Corner upright for a wheeled cart that carries a small milling machine. Four per cart, 800 a year. Heights are from the upright's lower end.

- Castor below, with an M8 x 15 stem on the centre line.
- The cart's top board rests at 748 mm.
- Horizontal rails, 30 x 30 mm, butt against two neighbouring sides. In one direction their centres are at 58 and 733 mm, in the other at 58, 423 and 733 mm. Each has an M8 thread in its end.
- Handles, guards and an earth terminal are attached to the frame where each customer wants them.
- Load: the loaded cart weighs 103 kg. On an uneven floor two diagonal uprights may carry all of it, about 500 N each.
- The frame is put together with hand tools, and no brackets should stick into the shelf space.

Slotted 30 x 30 mm profile in 6063, sawn to 748 mm, matches the rails and takes slot nuts at any height. It has about 410 mm² of metal, so 500 N makes only 1.2 MPa. The profile is chosen for its joints, not its strength.

The rails need no brackets. An M8 button screw sits in each rail's end; its 14 mm head slides into the upright's slot, behind the 2.2 mm lips. To tighten it, a 5 mm key has to come from the opposite side, so I drill 6 mm holes through the core at each rail's height: two in one direction, three in the other. The 8.2 mm slots already open the way to the core.

The profile's centre bore is 6.8 mm, the core size for M8, so the castor's thread is only tapped, deep enough for the 15 mm stem. One drilling jig serves all four uprights.

CAD program (CadQuery, mm):

```python
"""Cart leg. The rails' screw heads lie in its slots, and a key reaches them through the cross holes."""

import cadquery as cq

PITCH = {3: 0.5, 4: 0.7, 5: 0.8, 6: 1, 8: 1.25, 12: 1.75}
CORE = {3: 2.5, 4: 3.3, 5: 4.2, 6: 5, 8: 6.8, 12: 10.2}
CART_TOP, BOARD_T = 830, 12
PROFILE, SLOT, SLOT_LIP, SLOT_ROOM, SLOT_WALL, SLOT_DEPTH = 30, 8.2, 2.2, 16.5, 4.7, 9  # 30 mm profile, slot 8
CASTOR_H = 70
CASTOR_STEM = 15
LEG_L = CART_TOP - BOARD_T - CASTOR_H
SHELF_TOP = 520
LOW_RAIL_Z, SHELF_RAIL_Z, TOP_RAIL_Z = 128, SHELF_TOP - BOARD_T - PROFILE / 2, CART_TOP - BOARD_T - PROFILE / 2


def cart_profile(length):
    half = PROFILE / 2
    slot = [(half, SLOT / 2), (half - SLOT_LIP, SLOT / 2), (half - SLOT_LIP, SLOT_ROOM / 2), (half - SLOT_WALL, SLOT_ROOM / 2), (half - SLOT_DEPTH, 4)]
    groove = cq.Workplane("XY").polyline(slot + [(x, -y) for x, y in reversed(slot)]).close().extrude(length)
    profile = (
        cq.Workplane("XY")
        .rect(PROFILE, PROFILE)
        .extrude(length)
        .edges("|Z")
        .fillet(2)
    )
    for angle in (0, 90, 180, 270):
        profile = profile.cut(groove.rotate((0, 0, 0), (0, 0, 1), angle))
    return profile.cut(cq.Workplane("XY").circle(CORE[8] / 2).extrude(length))


core = PROFILE / 2 - SLOT_DEPTH
leg = cart_profile(LEG_L)

# A thread for a screw that enters by CASTOR_STEM; blind, it runs two pitches on
leg = leg.cut(cq.Workplane("XY").circle(8 / 2).extrude(CASTOR_STEM + 2 * PITCH[8]))

leg = leg.cut(
    cq.Workplane("YZ")
    .pushPoints([(0, z - CASTOR_H) for z in (LOW_RAIL_Z, TOP_RAIL_Z)])
    .circle(6 / 2)
    .extrude(core, both=True)
)
leg = leg.cut(
    cq.Workplane("XZ")
    .pushPoints([(0, z - CASTOR_H) for z in (LOW_RAIL_Z, SHELF_RAIL_Z, TOP_RAIL_Z)])
    .circle(6 / 2)
    .extrude(core, both=True)
)

result = leg
```
